- Nine M10 cap screws hold a robot's cast aluminium lower arm to its shoulder reducer. Something must keep their heads from sinking into the casting.
- Screws on a 102 mm circle, in three groups centred at 90°, 210° and 330°, with 26° between screws in a group. Heads are 16 mm across.
- The joint passes 1,500 N m by friction, for which each screw is pulled to 30 kN.
- The casting starts to yield at about 200 MPa.
- The seat is the flat floor of a 128 mm bore. It stands upright during assembly.
- A cover lies 14 mm above the floor, and the heads take 10 mm of that.
- Closed in, dry. 300 robots a year.

Bare heads would press on 106 mm² each: 30,000 / 106 = 283 MPa, more than the casting bears. Through 3 mm of steel the load spreads at about 45° to a 22 mm circle, or 285 mm², and the pressure falls to 105 MPa.

That sets the ring's width at 23 mm: 125 mm outside and 79 mm inside. It drops into the 128 mm bore with 1.5 mm all round. With the heads on top it stands 13 mm high, 1 mm under the cover.

Separate washers of this size would almost touch, since neighbouring screws are only 22.9 mm apart, and nine loose ones would slide off an upright face. One ring is held by its first screw. It is laser-cut from S355 with nine 11 mm holes, then zinc plated.

The part in CadQuery (millimetres):

```python
"""J2 clamp ring."""

import math
import cadquery as cq


def evenly(count, first=0):
    return [first + 360 * k / count for k in range(count)]


def polar(r, angle):
    return r * math.cos(math.radians(angle)), r * math.sin(math.radians(angle))


CLEAR = {3: 3.4, 4: 4.5, 5: 5.5, 6: 6.6, 8: 9, 10: 11}
RV60 = dict(out_pcd=102, out_m=10)
RV_OUT_ANGLES = [a + b for a in evenly(3, 90) for b in (-26, 0, 26)]
CLAMP_THICK = 3
J2_CLAMP_WIDTH = 23

result = (
    cq.Workplane("XY")
    .circle((RV60["out_pcd"] + J2_CLAMP_WIDTH) / 2)
    .circle((RV60["out_pcd"] - J2_CLAMP_WIDTH) / 2)
    .pushPoints([polar(RV60["out_pcd"] / 2, a) for a in RV_OUT_ANGLES])
    .circle(CLEAR[RV60["out_m"]] / 2)
    .extrude(CLAMP_THICK)
)
```
